A narrow lid closes the wiring compartment of a small positioning stage and clamps its cable grommet; the line makes 300 stages a year for clean rooms. Taking as datum the middle of the base's outer top edge, which is 52 mm long, the moving table's edge runs 13 mm inward, M2 threads lie 6.35 mm inward at ±22.3 mm along, and 3 mm screw heads lie flush with the base's top 10.3 mm inward at the same two stations. Sockets and leads need 2 mm of headroom over a 10 × 38 mm area in the middle, the grommet stands 0.5 mm proud 3.1 mm inward at −23.1 mm along and must be pressed flush, and loads sweep past 3.8 mm above the base.

The lid must be stiff at its ends, hollow in the middle and lower than 3.8 mm. I mill it from 6061 and anodise it black; bent sheet would offer no solid end to press the grommet.

It is 12.7 mm wide, which leaves 0.3 mm to the table, and 3.1 mm high, so a load clears it by 0.7 mm. A pocket of 10.7 × 39 mm, 2.2 mm deep, makes room for the sockets and leaves a 0.9 mm roof and 1 mm side walls.

Both ends stay solid. They carry the countersinks for the M2 screws, and one end presses the grommet flat. The countersinks are 4.7 mm wide, so the heads sit just below the surface. Two shallow reliefs, 3.4 mm across and 0.4 mm deep, keep the lid off the board's screw heads. Without them any proud head would hold the lid up.

CAD program (FreeCAD, mm):

```python
"""Cover. The origin is the middle of its underside, 6.35 mm inward of the middle of the base's outer top edge.
x points outward, y along that edge and z up. LEFT, RIGHT, COVER_X and BOARD_X count from the table's middle line instead."""

import FreeCAD as App
import Part
from FreeCAD import Vector

LENGTH = 52
CORNER_R = 1
EDGE = 0.2  # broken edges
GAP = 0.3  # between the table and what stands still
SIDES = (-1, 1)
M2 = 2
CLEAR = {M2: 2.2}
SINK_D = 4.7
TABLE_W = 36
BASE_W = 49
LEFT = -TABLE_W / 2
RIGHT = LEFT + BASE_W
WALL = 1
COVER_W, COVER_H, COVER_INNER_R = BASE_W - TABLE_W - GAP, 3.1, 0.5
COVER_DEPTH, COVER_POCKET_L = 2.2, 39
COVER_RELIEF_D, COVER_RELIEF_DEPTH = 3.4, 0.4  # over the board's screws
COVER_X = RIGHT - COVER_W / 2
COVER_SCREW_Y = 22.3
POCKET_R = 1.8
BOARD_X = 20.7


def block(width, length, height, left_r, right_r):
    """A box centred on the origin in x and y, with its upright edges rounded."""
    box = Part.makeBox(width, length, height, Vector(-width / 2, -length / 2, 0))
    for side, radius in ((-1, left_r), (1, right_r)):
        upright = [
            e for e in box.Edges
            if e.BoundBox.ZLength > height / 2 and abs(e.CenterOfMass.x - side * width / 2) < 1e-4
        ]
        box = box.makeFillet(radius, upright)
    return box


cover = block(COVER_W, LENGTH, COVER_H, COVER_INNER_R, CORNER_R)
top_edges = [e for e in cover.Edges if abs(e.CenterOfMass.z - COVER_H) < 1e-4]
cover = cover.makeChamfer(EDGE, top_edges)

# room for the sockets and leads
cover = cover.cut(block(COVER_W - 2 * WALL, COVER_POCKET_L, COVER_DEPTH, POCKET_R, POCKET_R))

for side in SIDES:
    y = side * COVER_SCREW_Y
    relief = Part.makeCylinder(COVER_RELIEF_D / 2, COVER_RELIEF_DEPTH, Vector(BOARD_X - COVER_X, y, 0))
    hole = Part.makeCylinder(CLEAR[M2] / 2, COVER_H, Vector(0, y, 0))
    # a 90 degree countersink is as deep as its radius
    sink = Part.makeCone(0, SINK_D / 2, SINK_D / 2, Vector(0, y, COVER_H - SINK_D / 2))
    cover = cover.cut(relief).cut(hole).cut(sink)

result = cover.removeSplitter()
Part.show(result)
```
